- 40 a year, for a welded stainless base frame in a humid incubator at 37 °C.
- The piece gives a pedestal's foot a true seat on one corner of the frame, across the joint of two tubes with 2 mm walls. Two such seats, on opposite corners, must line up a shaft to about 1 arc minute.
- Datum: the middle of the pedestal's inner face; x outward, y across.
- The foot covers x = -8 to 48 and y = ±55, less an 18 mm corner at (48, -55).
- The frame's open window has a corner at (14.5, -2.7). Its edges run off at 126° and 216° from x. Keep out of the window. The tube along the 126° edge is 60 mm wide and the one along the 216° edge 50 mm; stay inside their outer edges too.
- M5 screws pass at (32.1, 41.1), (13.0, 42.0), (28.6, -35.7) and (12.7, -41.0).
- 5 mm dowels, fast in the foot, enter at (38.5, 27.2) and (15.1, -30.7).
- A cable passage of 9 mm lies at (16.0, 15.7).
- Load: up to 60 N down and 4.8 N m about x.

Thin tubes pull out of shape when welded, so their tops can't be the seat. A separate pad can be welded on and machined afterwards. I use stainless 304, which welds to the frame, laser-cut and 3 mm thick when finished. Both pads are faced, drilled and reamed with the frame clamped once, so the two seats share one plane.

The outline stays 3 mm inside the foot's, and 6.4 mm at the cut corner, where the frame's outer edge is near. This leaves room for the weld under the foot's edge. It also keeps 5 mm back from the window, so a notch runs in to the window's corner and the pad bears on both tubes.

The dowel holes are reamed to 5.02 mm with a 0.3 mm lead-in. They are 62 mm apart, so 0.02 mm of play turns the pedestal by about 1 arc minute. The screws have 5.5 mm holes, since the dowels do the placing.

CAD program (CadQuery, mm):

```python
"""Foot pad. Lies under the foot, across the base's mitre, and keeps clear of the base's window."""

import math

import cadquery as cq

YAW = 36  # degrees between the shaft and the base's long side
CLEAR = {2: 2.4, 2.5: 2.9, 3: 3.4, 4: 4.5, 5: 5.5}  # ISO 273 medium
BASE_L = 400
BASE_W = 310
SIDE_TUBE_W, CROSS_TUBE_W = 60, 50
SIDE_BOLTS, CROSS_BOLTS = [(180, -80), (165, -68)], [(132, -140), (116, -135)]  # under the right foot
SIDE_DOWEL, CROSS_DOWEL, FOOT_DOWEL_D = (177, -95), (124, -128), 5
HARNESS_AT = (152, -91)
HARNESS_HOLE = 9
FOOT_PAD_T = 3
FOOT_PAD_INSET = 3
FOOT_PAD_MARGIN = 5
DOWEL_PLAY = 0.02
SPAN, SKIM = 160, 0.5  # together, from the base's centre to the pedestal's inner face
COLUMN_X = SPAN + SKIM
FOOT_IN = 8
FOOT_OUT = 48
FOOT_W = 110
FOOT_CLIP = 18  # corner that would stand over the base's edge


def on_foot(point):
    """A point of the base, measured from the right column's inner face."""
    x, y = point
    c, s = math.cos(math.radians(YAW)), math.sin(math.radians(YAW))
    return x * c - y * s - COLUMN_X, x * s + y * c


FOOT_BOLTS, FOOT_DOWELS = [on_foot(p) for p in SIDE_BOLTS + CROSS_BOLTS], [on_foot(SIDE_DOWEL), on_foot(CROSS_DOWEL)]


def foot_blank(inset, thickness):
    return (
        cq.Workplane("XY")
        .center((FOOT_OUT - FOOT_IN) / 2, 0)
        .rect(FOOT_IN + FOOT_OUT - 2 * inset, FOOT_W - 2 * inset)
        .extrude(thickness)
        .edges("|Z and >X and <Y")
        .chamfer(FOOT_CLIP + inset)
    )


window = (
    cq.Workplane("XY")
    .rect(BASE_L - 2 * (SIDE_TUBE_W - FOOT_PAD_MARGIN), BASE_W - 2 * (CROSS_TUBE_W - FOOT_PAD_MARGIN))
    .extrude(FOOT_PAD_T)
    .rotate((0, 0, 0), (0, 0, 1), YAW)
    .translate((-COLUMN_X, 0, 0))
)

pad = foot_blank(FOOT_PAD_INSET, FOOT_PAD_T).cut(window).edges("|Z").fillet(3)

# A reamed or bored hole has a lead-in.
lead = 0.3
dowel_hole = FOOT_DOWEL_D + DOWEL_PLAY
pad = (
    pad.faces(">Z")
    .workplane(origin=(0, 0, 0))
    .pushPoints(FOOT_BOLTS)
    .hole(CLEAR[5])
    .pushPoints([on_foot(HARNESS_AT)])
    .hole(HARNESS_HOLE)
    .pushPoints(FOOT_DOWELS)
    .cskHole(dowel_hole, dowel_hole + 2 * lead, 90)
)

result = pad
```
